A leg of a small walking robot swings on a servo that is held at both ends. The upper end is an idler horn, and this part ties it to the leg's frame. Datum: the swing axis at the horn's face.

The horn is 16.8 mm across, with four M2 threads, 2.4 mm deep, on a 12 mm circle, 45° off the leg's direction. The frame offers the tops of two square posts, 5.4 mm wide, level with the horn's face, 18.5 mm outward and 8.3 mm to each side. Each has a 1.6 mm pilot hole for a tapping screw, 7 mm deep, in its middle. The servo's lead comes up through a 4.6 mm hole in the middle of the horn. It has three 1.2 mm wires and a fitted plug of 7.8 × 2.7 mm, and it moves over the part as the leg swings ±35°.

The sole's load puts 27 N sideways on the horn. Twelve are needed a year.

Horn and posts end at the same height, so a flat plate joins them. It is 3.2 mm thick, round over the horn and widening to 22.6 mm at the posts. The 27 N lies in its plane, where it is stiffest.

The plug can't pass a hole that fits the lead. A 2.6 mm slot therefore runs from the back edge to the 5.4 mm centre hole, and the wires are laid in from the side.

The screws are countersunk, 2 mm across, with their heads 0.4 mm below the surface, and the outline's upper edge is rounded, so the moving lead finds little to catch on there. At the centre hole and the slot it would rub on square upper edges as the leg swings, so these are rounded too, by the same 0.6 mm as the outline's. Two diagonal screws hold the horn and one goes into each post. All four horn holes are there, so either diagonal can be used.

It is filament-printed in ABS, solid, on the face that meets the horn.

The model, in CadQuery:

```python
"""Top plate."""

import math
import cadquery as cq

M2_CLOSE = 2.2
FLAT_HEAD, FLAT_SINK = 3.5, 0.4  # countersunk M2 heads, and how far they lie below the face
HORN_PCD = 12
HORN_HOLE = HORN_PCD / 2 * math.sqrt(0.5)
HORN_HOLES = [(x * HORN_HOLE, y * HORN_HOLE) for x in (1, -1) for y in (1, -1)]
POST_X = 18.5
POST_Y = 8.3
POST_W = 5.4
PLATE_T, PLATE_R, PLATE_CORNER, PLATE_WAIST_R, CABLE_HOLE, CABLE_SLOT = 3.2, 8.5, 3, 20, 5.4, 2.6
BOTH = (1, -1)

end, half = POST_X + POST_W / 2, POST_Y + PLATE_CORNER
plate = (
    cq.Workplane("XY")
    .moveTo(0, -PLATE_R)
    .lineTo(PLATE_R - 1, -PLATE_R)
    .lineTo(end - PLATE_CORNER, -half)
    .lineTo(end, -half)
    .lineTo(end, half)
    .lineTo(end - PLATE_CORNER, half)
    .lineTo(PLATE_R - 1, PLATE_R)
    .lineTo(0, PLATE_R)
    .threePointArc((-PLATE_R, 0), (0, -PLATE_R))
    .close()
    .extrude(PLATE_T)
)
plate = plate.edges("|Z").filter(lambda e: abs(e.Center().x - (PLATE_R - 1)) < 0.1).fillet(PLATE_WAIST_R)
plate = plate.edges("|Z").filter(lambda e: abs(e.Center().x - (end - PLATE_CORNER)) < 0.1).fillet(PLATE_CORNER)
plate = plate.edges("|Z and >X").fillet(2)

plate = plate.faces(">Z").workplane(origin=(0, 0, 0)).hole(CABLE_HOLE)
slot = cq.Workplane("XY").box(PLATE_R, CABLE_SLOT, PLATE_T, centered=(False, True, False))
plate = plate.cut(slot.translate((-PLATE_R, 0, 0)))  # the lead is laid in through this
plate = plate.faces(">Z").edges().fillet(0.6)  # outline, hole and slot, since the lead rubs on all three

screws = [(POST_X, side * POST_Y) for side in BOTH] + HORN_HOLES
plate = (
    plate.faces(">Z")
    .workplane(origin=(0, 0, 0))
    .pushPoints(screws)
    .circle(FLAT_HEAD / 2 + 0.1)
    .cutBlind(-(FLAT_SINK - 0.1))
)
plate = (
    plate.faces(">Z")
    .workplane(offset=-(FLAT_SINK - 0.1), origin=(0, 0, 0))
    .pushPoints(screws)
    .cskHole(M2_CLOSE, FLAT_HEAD + 0.2, 90)
)

result = plate
```
